- Rear end of a drone's fuselage, carrying two plug-in tail panels.
- Datum: wing leading edge on the centre line, x aft, z up.
- Front joint at x 798: 102 mm wide, z -73 to 17, over a 12 mm spigot that stands only below z 0; above that the cone meets the hatch.
- Panel roots: leading edge at x 850, y ±57, z -5, rising 24° outward; symmetric section, chord 258 mm.
- Behind that edge each root has an 11.9 mm spar at 100, a servo plug at 118 (its socket, 12 × 7 × 10 mm, is bonded into the cone), a tongue 12 × 4.76 at 150 (M3 screw from below, 9 mm in), a 4 mm pin at 178 and a 4 mm wire head, 1.5 mm proud, at 196.
- Two plywood frames, rear face at x 961, hold the spars' socket and take their bending. The pin presses with up to 30 N.
- A hatch hinges on a 3 × 40 mm pin at x 805, z 17.8.
- Cooling air must leave aft.
- 20 a year.

The frames take the bending, so the cone has to place things: five fittings a side, at a 24° slope. That is a shape for powder printing in nylon, where sloping bores cost nothing.

The body is a 1.2 mm shell, 317 mm long, with a fairing grown out to each panel root. The fairings are hollow too, but stay solid round tongue and pin, where the panel's twist and its locking screw bear. The spar's bore is 12.6 mm: it must clear the tube, or the cone would fight the socket for it. The pin's hole is 4.3 mm with a lead-in, and the tongue's pocket flares as well, because both are found by feel.

A 2 mm ring inside stops the rear frame at x 961. A shallow pocket covers the wire's head, so the wire can't come out while the panel is on. The hatch's pin is bonded in a 3.2 mm bore across a slot for its knuckle. A 16 mm hole at the end lets the air out.

The part in FreeCAD (millimetres):

```python
"""Tail cone. With the root fairings of both tail panels."""

import math
import FreeCAD as App
import Part
from FreeCAD import Vector

GLUE = 0.1  # epoxy bond line
SLIDE = 0.3
WALL = 1.2
PLY = 3
M3_CLEAR = 3.4
HULL = [(-560, 8, -68, -58), (-556, 16, -75, -55), (-545, 26, -85, -52), (-530, 35, -96, -49), (-510, 43, -108, -45), (-490, 49, -118, -41),
        (-472, 52, -123, -38), (-405, 60, -125, -26), (-300, 66, -124, -14), (-200, 69, -122, -4), (-80, 70, -119, 7), (50, 70, -117, 13),
        (170, 70, -113, 16), (270, 69, -109, 18), (432, 65, -103, 21), (515, 62, -98, 21), (650, 57, -87, 19), (798, 51, -73, 17),
        (950, 44, -57, 12), (1050, 36, -46, 7), (1115, 26, -38, -6)]
FULLNESS = 3  # exponent of the rounded-square section
END_X = HULL[-1][0]
TAIL_JOINT = 798
LAP_T = 2.6
LEDGE_T = 2
RIM_Z = 0
COVER_HINGE_X = 805
COVER_HINGE_Z = 17.8
KNUCKLE_R = 4
KNUCKLE_W = 26
COVER_PIN_D = 3
COVER_PIN_L = 40
TAIL_ARCS = ((4, 57), (14, 18), (150, 15), (150, 4))  # radius and angle, the same on both sides
TAIL_CHORD = 213
LAND = 2  # the flat between two arcs
PANEL_GAP = 0.4
TAIL_X = 850
TAIL_Y = 57
TAIL_Z = -5
DIHEDRAL = 24
TAIL_SWEEP = 45
TAIL_ROOT_CHORD = TAIL_CHORD + TAIL_SWEEP
TAIL_SPAR_X = 100
TAIL_SOCKET_D = 12
TAIL_PLUG_X = 118
TAIL_TONGUE_X = 150
TAIL_PIN_X = 178
TAIL_PIN_D = 4
TAIL_LOCK_IN = 9
SOCKET_T = 16
LOCK_W, LOCK_T, PLUG_W, PLUG_H, LEAD_IN = 12, 4.76, 12, 7, 1  # lock tongues and servo plugs
RUDDERVATOR_CHORD = 62
HINGE_HEAD = (4, 1.5)


def polar(radius, angle):
    return Vector(radius * math.cos(math.radians(angle)), 0, radius * math.sin(math.radians(angle)))


def hull_row(x, inset=0.0):
    """Half width, belly and back at x, on smooth curves through HULL, less a wall."""
    rates = [[(v - u) / (b[0] - a[0]) for u, v in zip(a, b)] for a, b in zip(HULL, HULL[1:])]
    slopes = [rates[0], *([2 * p * q / (p + q) if p * q > 0 else 0 for p, q in zip(a, b)] for a, b in zip(rates, rates[1:])), rates[-1]]
    k = min(max(sum(row[0] <= x for row in HULL) - 1, 0), len(HULL) - 2)
    h = HULL[k + 1][0] - HULL[k][0]
    t, row = (x - HULL[k][0]) / h, []
    for a, b, p, q, way in zip(HULL[k][1:], HULL[k + 1][1:], slopes[k][1:], slopes[k + 1][1:], (-1, 1, -1)):
        size = (1 + 2 * t) * (1 - t) ** 2 * a + t * (1 - t) ** 2 * h * p + t * t * (3 - 2 * t) * b + t * t * (t - 1) * h * q
        row.append(size + way * inset * math.hypot(1, p + (q - p) * t))
    return row


def hull_wire(x, inset=0.0, at=None):
    """The fuselage's section at x, lying there or at another x."""
    half, z0, z1 = hull_row(x, inset)
    points = []
    for k in range(24):
        u, v = math.sin(k * math.pi / 12), -math.cos(k * math.pi / 12)
        r = (abs(u) ** FULLNESS + abs(v) ** FULLNESS) ** (1 / FULLNESS)
        points.append(Vector(x if at is None else at, u / r * half, (z0 + z1) / 2 + v / r * (z1 - z0) / 2))
    curve = Part.BSplineCurve()
    curve.interpolate(Points=points, PeriodicFlag=True, Parameters=[float(k) for k in range(25)])
    return Part.Wire([curve.toShape()])


def hull_loft(x0, x1, inset=0.0, step=40):
    count = max(math.ceil((x1 - x0) / step), 2)
    wires = [hull_wire(x0 + (x1 - x0) * k / count, inset) for k in range(count + 1)]
    return Part.makeLoft(wires, True, False, False, 8)


def foil_side(way, stretch=0.0, inset=0.0):
    """Start, middle and end of each arc of a section's upper (way 1) or lower (-1) side. A longer chord lengthens the flat at the crown."""
    at, heading, out = Vector(), 90, []
    for k, (radius, angle) in enumerate(TAIL_ARCS):
        centre = at + polar(radius, heading - 90) + Vector(stretch * (k == len(TAIL_ARCS) - 1), 0, 0)
        out.append([centre + polar(radius - inset, heading + 90 - angle * f) for f in (0, 0.5, 1)])
        heading -= angle
        at = centre + polar(radius, heading + 90) + polar(LAND, heading)
    return [[Vector(p.x, 0, way * p.z) for p in arc] for arc in out]


def foil_z(way, x, chord, inset=0.0):
    """Height of the upper or lower rear flat at x."""
    end = foil_side(way, chord - TAIL_CHORD, inset)[-1][2]
    return end.z - way * (x - end.x) * math.tan(math.radians(TAIL_ARCS[-1][1]))


def foil_runs(chord, inset=0.0, end=None, at=Vector()):
    """A section's lines (two points) and arcs (three), from the lower trailing edge round the nose to the upper one."""
    upper, lower = (foil_side(way, chord - TAIL_CHORD, inset) for way in (1, -1))
    arcs = [arc[::-1] for arc in lower[:0:-1]] + [[lower[0][2], upper[0][0], upper[0][2]]] + upper[1:]
    first, last = (Vector(end or chord, 0, foil_z(way, end or chord, chord, inset)) for way in (-1, 1))
    runs = [run for before, arc in zip([[first], *arcs], arcs) for run in ([before[-1], arc[0]], arc)] + [[arcs[-1][-1], last]]
    return [[point + at for point in run] for run in runs]


def edges_of(runs):
    return [Part.makeLine(*run) if len(run) == 2 else Part.Arc(*run).toShape() for run in runs]


def foil_face(chord, inset=0.0, end=None, at=Vector()):
    runs = foil_runs(chord, inset, end, at)
    return Part.Face(Part.Wire(edges_of(runs + [[runs[-1][-1], runs[0][0]]])))


def slab(x0, x1, y0=-200, y1=200, z0=-200, z1=200):
    return Part.makeBox(x1 - x0, y1 - y0, z1 - z0, Vector(x0, y0, z0))


def rod(d, start, way, length):
    return Part.makeCylinder(d / 2, length, Vector(*start), Vector(*way))


def pocket(x, z, width, height, length):
    """A rectangular pocket centred on x and z, running from y = 0 toward -y."""
    return slab(x - width / 2, x + width / 2, -length, 0, z - height / 2, z + height / 2)


def funnel(centre, width, height, way):
    """A lead-in at the mouth of a pocket that runs along y, inward by way."""
    x, y, z = centre
    wires = []
    for grow in (LEAD_IN, 0):
        w, h = width / 2 + grow, height / 2 + grow
        corners = [(-w, -h), (w, -h), (w, h), (-w, h), (-w, -h)]
        wires.append(Part.makePolygon([Vector(x + u, y + way * (LEAD_IN - grow), z + v) for u, v in corners]))
    return Part.makeLoft(wires, True)


def tail_pair(shape):
    """A shape of the tail panel's frame, placed on the right and on the left."""
    right = App.Placement(Vector(TAIL_X, TAIL_Y, TAIL_Z), App.Rotation(Vector(1, 0, 0), DIHEDRAL))
    left = App.Placement(Vector(TAIL_X, -TAIL_Y, TAIL_Z), App.Rotation(Vector(1, 0, 0), -DIHEDRAL))
    opposite = shape.mirror(Vector(0, 0, 0), Vector(0, 1, 0))
    return [shape.transformed(right.toMatrix()), opposite.transformed(left.toMatrix())]


chord, reach = TAIL_ROOT_CHORD, 45
fairing = foil_face(chord, at=Vector(0, -PANEL_GAP, 0)).extrude(Vector(0, -reach, 0))

hollows = foil_face(chord, WALL, chord - 24, Vector(0, -3.4, 0)).extrude(Vector(0, -reach, 0))
hollows = hollows.cut(slab(TAIL_TONGUE_X - 10, TAIL_PIN_X + 5))
hollows = hollows.multiFuse([
    rod(TAIL_SOCKET_D + 2 * SLIDE, (TAIL_SPAR_X, 0, 0), (0, -1, 0), reach),
    rod(TAIL_PIN_D + SLIDE, (TAIL_PIN_X, 0, 0), (0, -1, 0), reach),
    Part.makeCone(TAIL_PIN_D / 2 + SLIDE + LEAD_IN, TAIL_PIN_D / 2, SLIDE + LEAD_IN, Vector(TAIL_PIN_X, -PANEL_GAP, 0), Vector(0, -1, 0)),
    funnel((TAIL_TONGUE_X, -PANEL_GAP, SLIDE), LOCK_W + 2 * SLIDE, LOCK_T + 2 * SLIDE, -1),
    # a pocket keeps the hinge wire's head while the panel is on
    rod(HINGE_HEAD[0] + 1, (TAIL_ROOT_CHORD - RUDDERVATOR_CHORD, 0, 0), (0, -1, 0), HINGE_HEAD[1] + SLIDE),
    pocket(TAIL_PLUG_X, 0, PLUG_W + 2 * GLUE, PLUG_H + 2 * GLUE, reach),
    pocket(TAIL_TONGUE_X, SLIDE, LOCK_W + 2 * SLIDE, LOCK_T + 2 * SLIDE, reach),
    rod(M3_CLEAR, (TAIL_TONGUE_X, -TAIL_LOCK_IN, 6), (0, 0, -1), 20),
    rod(6.5, (TAIL_TONGUE_X, -TAIL_LOCK_IN, -6.5), (0, 0, -1), 6),
]).removeSplitter()

room = hull_loft(TAIL_JOINT - 1, END_X - 2, WALL)
room = room.cut(slab(COVER_HINGE_X - KNUCKLE_R - 2, COVER_HINGE_X + KNUCKLE_R + 3, -COVER_PIN_L / 2 - 2, COVER_PIN_L / 2 + 2, COVER_HINGE_Z - KNUCKLE_R - 3))
# the tail frames stop on a ring, and the two tail spars hold them in line while they cure
seat = TAIL_X + TAIL_SPAR_X + SOCKET_T / 2 + PLY
opening = Part.Face(hull_wire(seat, WALL + LAP_T, seat - 1)).extrude(Vector(LEDGE_T + 2, 0, 0))
room = room.cut(slab(seat, seat + LEDGE_T).cut(opening))

cone = hull_loft(TAIL_JOINT, END_X)
cone = cone.multiFuse(tail_pair(fairing))
cone = cone.cut(room)
for holes in tail_pair(hollows):
    cone = cone.cut(holes)

x0, x1 = COVER_HINGE_X - KNUCKLE_R, COVER_HINGE_X + KNUCKLE_R
z0, z1, y = COVER_HINGE_Z - 2, COVER_HINGE_Z, -COVER_PIN_L / 2
knuckle = Part.Face(Part.Wire(edges_of([
    [Vector(x1, y, z0), Vector(x1, y, z1)],
    [Vector(x1, y, z1), Vector(COVER_HINGE_X, y, z1 + KNUCKLE_R), Vector(x0, y, z1)],
    [Vector(x0, y, z1), Vector(x0, y, z0)],
    [Vector(x0, y, z0), Vector(COVER_HINGE_X, y, z0 - KNUCKLE_R), Vector(x1, y, z0)],
]))).extrude(Vector(0, COVER_PIN_L, 0))
cone = cone.fuse(knuckle)
cone = cone.cut(slab(TAIL_JOINT - 1, COVER_HINGE_X + KNUCKLE_R + 2 * SLIDE, -KNUCKLE_W / 2 - SLIDE, KNUCKLE_W / 2 + SLIDE, RIM_Z))
cone = cone.cut(rod(COVER_PIN_D + 2 * GLUE, (COVER_HINGE_X, -COVER_PIN_L / 2, COVER_HINGE_Z), (0, 1, 0), 70))
# cooling air leaves by the tail end
cone = cone.cut(rod(16, (END_X - 4, 0, sum(HULL[-1][2:]) / 2), (1, 0, 0), 6))

result = cone.removeSplitter()
Part.show(result)
```
